Body of a small servo, between two covers. Datum: z from the base, x towards the output, origin mid-case; mm.
- Covers meet it at z 4 (40.8×20) and z 26.2; Ø2 screws pass at (±18, ±7.6).
- Motor Ø17×19 hangs from z 23.8 at x −9.9: boss Ø4.5, M1.6 holes at y ±5.5, spare Ø1.7 hole at x −15.4, pinion to z 27.6.
- Potentiometer 12×12×6.5 under z 24.8, axis x 10.25; bush Ø3.5, peg Ø1.2 at (14.55, 4).
- Bearing bore Ø6, same axis, z 28.9–31.9, 230 N.
- Ø3.5 pin seat at x −0.75, z 24.7–26.3; Ø2 pin at x −9.75, z 28.7–30.7, inside a Ø8 gear hollow.
- First gear Ø15.7, x −0.75, z 26.4–27.3, slid in from −y.
- Board 19.1×17.4 at x 9.5, top z 9.5.
- Lead grommet neck 6.2×3.4, +x end, z 4.
- 100,000 yearly.

Motor, sensor, pins and bearing must keep their places to each other, so one PA6-GF30 moulding carries them all. A 1.4 mm deck divides it, and it is cored from both ends with 0.5° draft.

A Ø4.55 hole centres the motor's boss. A Ø1.5 peg in the spare hole brings the threads under their screws.

The outer pin stands 0.15 mm off the motor axis, so a Ø6.4 hood over the pinion holds it. That leaves 0.65 mm inside the gear's hollow. The hood is open on one side and the upper lip has a gap, which lets the first gear slide in.

The bearing sits on a Ø5.99 stub. At its foot, 230 N × 1.5 mm / 18 mm³ gives 19 MPa.

Two hooks hold the potentiometer and two ribbed fences stop it turning. Windows in the deck let the mould form the hooks' barbs without slides. The case's half of the grommet notch is 1.5 mm high, against 1.7 mm of neck, and squeezes it.

CAD program (FreeCAD, mm):

```python
"""Middle case."""

import FreeCAD as App
import Part
from FreeCAD import Vector
from math import radians, sqrt, tan

CASE_L, CASE_W, CASE_R = 40.8, 20, 1
DRAFT = 0.5
LOWER_SEAM = 4
UPPER_SEAM = 26.2
SEAM_BREAK = 0.15
WALL = 1.1
COVER_WALL = 0.9
DECK = 1.4
LIP_T = 0.85
LIP_PLAY = 0.05
LIP_DRAFT = 3
DECK_LIP_H = 1
DECK_RIB_REACH, DECK_RIB_PITCH, DECK_RIB_T, DECK_RIB_H, DECK_COLLAR_D = 8.7, 4.3, 0.9, 2.5, 8.4
BEAD_D, CRUSH = 0.8, 0.04  # crush ribs take up the scatter of moulded seats
LEAD_IN, ROOT_R = 0.3, 0.3
MOUTH = 0.2  # lead-in of the smallest bores; with the chamfer of what enters it comes to 0.3 or more
BLEND_R = 0.5
SHIFT = 0.4
OUTPUT_SHIFT = 0.2
THIRD_SHIFT = 0.15  # less than the wheel gives up, so that the stage runs free on moulded centres
# Gears: module, teeth, shift
MOTOR_PINION, FIRST_WHEEL = (0.3, 10, SHIFT), (0.3, 51, -SHIFT)
FIRST_PINION, SECOND_WHEEL = (0.3, 12, SHIFT), (0.3, 48, -SHIFT)
THIRD_PINION, OUTPUT_WHEEL = (0.5, 10, THIRD_SHIFT), (0.5, 34, -OUTPUT_SHIFT)


def tip_d(gear):
    module, teeth, shift = gear
    return module * (teeth + 2 + 2 * shift)


def centres(pinion, wheel):
    return pinion[0] * (pinion[1] + wheel[1]) / 2


OUTPUT_X = 10.25
CENTRE_X = OUTPUT_X - centres(THIRD_PINION, OUTPUT_WHEEL)
OUTER_X = CENTRE_X - centres(FIRST_PINION, SECOND_WHEEL)
MOTOR_X = CENTRE_X - centres(MOTOR_PINION, FIRST_WHEEL)
PIN_D = 2
SEAT_D, SEAT_H, SEAT_PROUD, SEAT_GRIP = 3.5, 1.6, 0.1, 0.04
THRUST = 0.1
FLOAT = 0.1  # at each thrust face; the end play is 0.3 on the centre pin and 0.25 on the outer pin
FIRST_B = 0.8
THIRD_B = 1.7
FIRST_PINION_B = 1.75
SECOND_PINION_B = 2.2
THIRD_PINION_B = 4.45
HAT_H = 5.5
HAT_CROWN = 2.25
FIRST_Z = UPPER_SEAM + SEAT_PROUD + FLOAT
THIRD_Z = FIRST_Z + THRUST + FIRST_B + FIRST_PINION_B + FLOAT
GEAR_TOP = THIRD_Z + THIRD_PINION_B + THIRD_B + THRUST
SECOND_Z = GEAR_TOP - SECOND_PINION_B - HAT_H
SECOND_PINION_Z = SECOND_Z + HAT_H - HAT_CROWN - THRUST
DECK_SEAT_Z = UPPER_SEAM + SEAT_PROUD - SEAT_H
SEAT_BOSS_D = 5.5
FIRST_ROOM = tip_d(FIRST_WHEEL) / 2 + 0.25  # half the lane in which gear 1 slides onto the deck
BEARING_ID = 6
BEARING_B = 3
INNER_LAND = 6.8
JOURNAL_D = BEARING_ID - 0.01
OUTPUT_Z = 28.9
RELIEF = 0.2
MOTOR_Z = 23.8
MOTOR_SCREW_D = 1.6
MOTOR_SCREW_HOLE = 1.8
MOTOR_SCREW_PITCH = 11
MOTOR_SCREW_HEAD_D = 3.2
MOTOR_SCREW_Z = 25.9
MOTOR_PEG_X, MOTOR_PEG_D, PEG_H, PEG_PLAY = -5.5, 1.5, 1.2, 0.1  # a peg in the third hole of the motor's face brings the other two under the screws
HOOD_BORE, HOOD_D, HOOD_Z, HOOD_ROOF = 4.55, 6.4, 27.9, 0.8  # the bore is the pilot of the motor's boss
HOOD_BOSS_D = PIN_D + 2 * HOOD_ROOF
HOOD_TOP = SECOND_PINION_Z - 1.5 * FLOAT
PARTITION_X, PARTITION_T, PARTITION_Z = -0.65, 0.85, 7
POT_W = 12
POT_H = 6.5
POT_BUSH_D = 3.5
POT_PEG = (4.3, 4)
POT_PEG_D = 1.2
POT_Z = UPPER_SEAM - DECK
POT_PLAY, FENCE_L, FENCE_H = 0.1, 8, 1.5
HOOK_W, HOOK_T, HOOK_BARB, HOOK_NOSE, HOOK_PLAY, WINDOW_T = 3, 0.85, 0.4, 1.4, 0.15, 1.1
BARB_Z = POT_Z - POT_H - HOOK_PLAY
BOSS_TOP, COUPLER_Z = OUTPUT_Z + BEARING_B - FLOAT, OUTPUT_Z + BEARING_B + RELIEF
SCREW_PITCH = (36, 15.2)
CORNERS = [(x * SCREW_PITCH[0] / 2, y * SCREW_PITCH[1] / 2) for x in (-1, 1) for y in (-1, 1)]
SCREW_HOLE = 2.2
COLUMN_R = 2
BOARD_T = 1
BOARD_Z = 8.5
LEDGE_X, LEDGE_T, LEDGE_Y, LEDGE_PLAY = (2.5, 14.8), 1, 7.9, 0.2
GROMMET_NECK = (6.2, 3.4)
GROMMET_SQUEEZE = 0.2


def narrowed(z):
    """How far the draft has taken each wall in at height z."""
    return abs(z - LOWER_SEAM) * tan(radians(DRAFT))


def rectangle(x, y, length, width, r=0):
    """Corners (x, y, radius) of a rectangle about a centre, counterclockwise."""
    return [(x + i * length / 2, y + j * width / 2, r) for i, j in ((1, 1), (-1, 1), (-1, -1), (1, -1))]


def room_plan(z, wall, inset=0):
    """The room inside the walls and between the four screw columns."""
    column = COLUMN_R + inset
    blend = max(BLEND_R - inset, ROOT_R)
    x = CASE_L / 2 - narrowed(z) - wall - inset
    y = CASE_W / 2 - narrowed(z) - wall - inset
    column_x, column_y = SCREW_PITCH[0] / 2 - column, SCREW_PITCH[1] / 2 - column
    half = [
        (x, column_y, blend), (column_x, column_y, column), (column_x, y, blend),
        (-column_x, y, blend), (-column_x, column_y, column), (-x, column_y, blend),
    ]
    return half + [(-px, -py, r) for px, py, r in half]


def corner_ways(corners, i):
    """Directions from a corner to the one before it and to the next."""
    here, before, after = [Vector(c[0], c[1], 0) for c in (corners[i], corners[i - 1], corners[(i + 1) % len(corners)])]
    return (before - here).normalize(), (after - here).normalize()


def outline(corners, z):
    """Wire at height z with square corners, rounded where they have a radius."""
    bends = []
    for i, (x, y, r) in enumerate(corners):
        back, on = corner_ways(corners, i)
        p = Vector(x, y, z)
        bends.append((p + back * r, p + (back + on) * (r * (1 - sqrt(0.5))), p + on * r))
    edges = []
    for i, (start, middle, end) in enumerate(bends):
        if corners[i][2]:
            edges.append(Part.Arc(start, middle, end).toShape())
        edges.append(Part.LineSegment(end, bends[(i + 1) % len(bends)][0]).toShape())
    return Part.Wire(edges)


def shrunk(corners, d):
    """The corners after every side has moved in by d."""
    moved = []
    for i, (x, y, r) in enumerate(corners):
        back, on = corner_ways(corners, i)
        side = 1 if on.cross(back).z > 0 else -1
        shift = (back + on) * (side * d)
        moved.append((x + shift.x, y + shift.y, r - side * d if r else 0))
    return moved


def drafted(corners, z, height, angle=DRAFT):
    """A pad on the plan; it narrows by the angle (widens, if negative)."""
    far = shrunk(corners, height * tan(radians(angle)))
    return Part.makeLoft([outline(corners, z), outline(far, z + height)], True, True)


def drafted_round(d, x, y, z, height, angle=DRAFT):
    """A round pad, up or down from height z; it narrows by the angle (widens, if negative)."""
    far_r = d / 2 - abs(height) * tan(radians(angle))
    return Part.makeCone(d / 2, far_r, abs(height), Vector(x, y, z), Vector(0, 0, 1 if height > 0 else -1))


def drafted_pairs(z, places, inner_y, length, depth, height):
    """At each x a pair of widening pads that face each other across the case."""
    y = inner_y + depth / 2
    return [drafted(rectangle(x, side * y, length, depth), z, height, -DRAFT) for x in places for side in (-1, 1)]


def edges_at(shape, z):
    return [e for e in shape.Edges if abs(e.CenterOfMass.z - z) < 0.001]


def column_bores():
    """The screws' ways through the middle case, cored from both ends: the lower four, the upper four."""
    waist = (LOWER_SEAM + UPPER_SEAM) / 2
    return [drafted_round(SCREW_HOLE, x, y, waist, end - waist, -DRAFT) for end in (LOWER_SEAM, UPPER_SEAM) for x, y in CORNERS]


def hook_windows():
    """Openings in the deck through which the barbs of the potentiometer's hooks are moulded."""
    return drafted_pairs(BARB_Z, [OUTPUT_X], POT_W / 2 + POT_PLAY - WINDOW_T, HOOK_W + 0.2, WINDOW_T, UPPER_SEAM - BARB_Z)


def peg_hole():
    """For the potentiometer's peg."""
    return drafted_round(POT_PEG_D + 2 * PEG_PLAY, OUTPUT_X + POT_PEG[0], POT_PEG[1], POT_Z, DECK)


def grommet_notch():
    depth, width, height = WALL + 0.1, GROMMET_NECK[0], GROMMET_NECK[1] - 2 * GROMMET_SQUEEZE
    notch = Part.makeBox(depth, width, height, Vector(CASE_L / 2 - depth, -width / 2, LOWER_SEAM - height / 2))
    return notch.makeFillet(0.8, [e for e in notch.Edges if e.BoundBox.XLength > depth / 2])


case = drafted(rectangle(0, 0, CASE_L, CASE_W, CASE_R), LOWER_SEAM, UPPER_SEAM - LOWER_SEAM)
case = case.makeChamfer(SEAM_BREAK, edges_at(case, UPPER_SEAM))

# Room for the motor and the board, ways for the screws and the lead
room = drafted(room_plan(LOWER_SEAM, WALL), LOWER_SEAM, POT_Z - LOWER_SEAM)
room = room.makeFillet(ROOT_R, edges_at(room, POT_Z))
case = case.cut(room)
case = case.cut(column_bores())
case = case.cut(grommet_notch())

# Lip for the top cover. It is open where gear 1 slides in, and its far side stops that gear over the pin's seat
lip = drafted(room_plan(UPPER_SEAM, COVER_WALL, LIP_PLAY), UPPER_SEAM, DECK_LIP_H, LIP_DRAFT)
lip_room = Part.Face(outline(room_plan(UPPER_SEAM, COVER_WALL, LIP_PLAY + LIP_T), UPPER_SEAM))
lip = lip.cut(lip_room.extrude(Vector(0, 0, DECK_LIP_H)))
lip = lip.cut(Part.makeBox(2 * FIRST_ROOM, CASE_W, DECK_LIP_H, Vector(CENTRE_X - FIRST_ROOM, -CASE_W, UPPER_SEAM)))
case = case.fuse(lip).removeSplitter()

# Output boss with its ribs, and the hood over the motor pinion; both are flat toward gear 1
output = Vector(OUTPUT_X, 0, UPPER_SEAM)
journal = Part.makeCylinder(JOURNAL_D / 2, BOSS_TOP - UPPER_SEAM, output)
journal = journal.makeChamfer(LEAD_IN, edges_at(journal, BOSS_TOP))
ribs = [Part.makeBox(DECK_RIB_REACH, DECK_RIB_T, DECK_RIB_H, output + Vector(0, -DECK_RIB_T / 2, 0))]
for side in (-1, 1):
    corner = output + Vector(side * DECK_RIB_PITCH / 2 - DECK_RIB_T / 2, -DECK_RIB_REACH, 0)
    ribs.append(Part.makeBox(DECK_RIB_T, 2 * DECK_RIB_REACH, DECK_RIB_H, corner))
bosses = journal.fuse([
    Part.makeCylinder(INNER_LAND / 2 + 0.2, OUTPUT_Z - UPPER_SEAM, output),
    Part.makeCylinder(DECK_COLLAR_D / 2, DECK_RIB_H, output),
    Part.makeCylinder(HOOD_D / 2, HOOD_Z + HOOD_ROOF - UPPER_SEAM, Vector(MOTOR_X, 0, UPPER_SEAM)),
] + ribs).removeSplitter()
lane = rectangle(CENTRE_X, 0, 2 * FIRST_ROOM, CASE_W)
bosses = bosses.cut(drafted(lane, UPPER_SEAM, COUPLER_Z - UPPER_SEAM, -DRAFT))
hood_boss_h = HOOD_TOP - HOOD_Z - HOOD_ROOF
hood_boss = Part.makeCylinder(HOOD_BOSS_D / 2, hood_boss_h, Vector(OUTER_X, 0, HOOD_Z + HOOD_ROOF))
hood_boss = hood_boss.cut(Part.makeCylinder(PIN_D / 2, hood_boss_h, Vector(OUTER_X, 0, HOOD_Z + HOOD_ROOF)))
hood_boss = hood_boss.cut(Part.makeCone(PIN_D / 2, PIN_D / 2 + MOUTH, MOUTH, Vector(OUTER_X, 0, HOOD_TOP - MOUTH)))
bosses = bosses.fuse([
    Part.makeCylinder(HOOD_BORE / 2 - 0.02, HOOD_ROOF, Vector(MOTOR_X, 0, HOOD_Z)),
    hood_boss,
]).removeSplitter()
case = case.fuse(bosses).removeSplitter()

# Under the deck: the motor's seat and peg, the centre pin's boss, the partition and the board's ledges
seat_h = POT_Z - MOTOR_Z
slot_r, slot_y = 2.2 * MOTOR_SCREW_D / 2, MOTOR_SCREW_PITCH / 2
right, left = MOTOR_X + slot_r, MOTOR_X - slot_r
slot = Part.Wire([
    Part.LineSegment(Vector(right, -slot_y, MOTOR_Z), Vector(right, slot_y, MOTOR_Z)).toShape(),
    Part.Arc(Vector(right, slot_y, MOTOR_Z), Vector(MOTOR_X, slot_y + slot_r, MOTOR_Z), Vector(left, slot_y, MOTOR_Z)).toShape(),
    Part.LineSegment(Vector(left, slot_y, MOTOR_Z), Vector(left, -slot_y, MOTOR_Z)).toShape(),
    Part.Arc(Vector(left, -slot_y, MOTOR_Z), Vector(MOTOR_X, -slot_y - slot_r, MOTOR_Z), Vector(right, -slot_y, MOTOR_Z)).toShape(),
])
motor_seat = Part.Face(slot).extrude(Vector(0, 0, seat_h))
motor_seat = motor_seat.fuse(Part.makeCylinder(HOOD_D / 2 + LEAD_IN, seat_h, Vector(MOTOR_X, 0, MOTOR_Z))).removeSplitter()
pin_boss = Part.makeCylinder(SEAT_BOSS_D / 2, seat_h, Vector(CENTRE_X, 0, MOTOR_Z))
peg = Part.makeCylinder(MOTOR_PEG_D / 2, seat_h + PEG_H, Vector(MOTOR_X + MOTOR_PEG_X, 0, MOTOR_Z - PEG_H))
peg = peg.makeChamfer(LEAD_IN, edges_at(peg, MOTOR_Z - PEG_H))
case = case.fuse([motor_seat, pin_boss, peg]).removeSplitter()
partition = rectangle(PARTITION_X, 0, PARTITION_T, CASE_W - 2 * WALL + 0.4)
case = case.fuse(drafted(partition, PARTITION_Z, POT_Z - PARTITION_Z, -DRAFT)).removeSplitter()
ledge_z = BOARD_Z + BOARD_T + LEDGE_PLAY
case = case.fuse(drafted_pairs(ledge_z, LEDGE_X, LEDGE_Y, LEDGE_T, WALL, POT_Z - ledge_z)).removeSplitter()

# Two fences with crush ribs keep the potentiometer from turning, and two hooks hold it up
fences = []
for side in (-1, 1):
    fence_x = OUTPUT_X + side * (POT_W + 2 * POT_PLAY + HOOK_T) / 2
    fences.append(Part.makeBox(HOOK_T, FENCE_L, FENCE_H, Vector(fence_x - HOOK_T / 2, -FENCE_L / 2, POT_Z - FENCE_H)))
    bead_x = OUTPUT_X + side * (POT_W + BEAD_D - 2 * CRUSH) / 2
    bead_h = FENCE_H - LEAD_IN
    for end in (-1, 1):
        fences.append(Part.makeCylinder(BEAD_D / 2, bead_h, Vector(bead_x, end * (FENCE_L / 2 - BEAD_D), POT_Z - bead_h)))
case = case.fuse(fences).removeSplitter()
barb_y, nose_z = POT_W / 2 - HOOK_BARB, BARB_Z - HOOK_NOSE
mouth, throat = POT_W / 2 + 0.15, barb_y - 0.1
nose_x, throat_z = OUTPUT_X - HOOK_W, nose_z + HOOK_NOSE - 0.1
nose = Part.Face(Part.makePolygon([
    Vector(nose_x, -mouth, nose_z),
    Vector(nose_x, mouth, nose_z),
    Vector(nose_x, throat, throat_z),
    Vector(nose_x, -throat, throat_z),
    Vector(nose_x, -mouth, nose_z),
])).extrude(Vector(2 * HOOK_W, 0, 0))
hooks = drafted_pairs(nose_z, [OUTPUT_X], barb_y, HOOK_W, HOOK_BARB + POT_PLAY + HOOK_T, POT_Z - nose_z)
case = case.fuse([hook.cut(nose) for hook in hooks]).removeSplitter()
case = case.cut(hook_windows())

# Holes in the deck
case = case.cut(Part.makeCylinder(HOOD_BORE / 2, HOOD_Z - MOTOR_Z, Vector(MOTOR_X, 0, MOTOR_Z)))
case = case.cut(Part.makeCone(HOOD_BORE / 2 + LEAD_IN, HOOD_BORE / 2, LEAD_IN, Vector(MOTOR_X, 0, MOTOR_Z)))
for y in (-MOTOR_SCREW_PITCH / 2, MOTOR_SCREW_PITCH / 2):
    case = case.cut(Part.makeCylinder(MOTOR_SCREW_HOLE / 2, UPPER_SEAM - MOTOR_Z, Vector(MOTOR_X, y, MOTOR_Z)))
    case = case.cut(Part.makeCylinder(MOTOR_SCREW_HEAD_D / 2 + 0.2, UPPER_SEAM - MOTOR_SCREW_Z, Vector(MOTOR_X, y, MOTOR_SCREW_Z)))
seat_r = (SEAT_D - SEAT_GRIP) / 2
case = case.cut(Part.makeCylinder(seat_r, SEAT_H, Vector(CENTRE_X, 0, DECK_SEAT_Z)))
case = case.cut(Part.makeCone(seat_r, seat_r + MOUTH, MOUTH, Vector(CENTRE_X, 0, UPPER_SEAM - MOUTH)))
case = case.cut(peg_hole())
case = case.cut(drafted_round(POT_BUSH_D + 2 * POT_PLAY, OUTPUT_X, 0, POT_Z, COUPLER_Z - POT_Z))

result = case.removeSplitter()
Part.show(result)
```
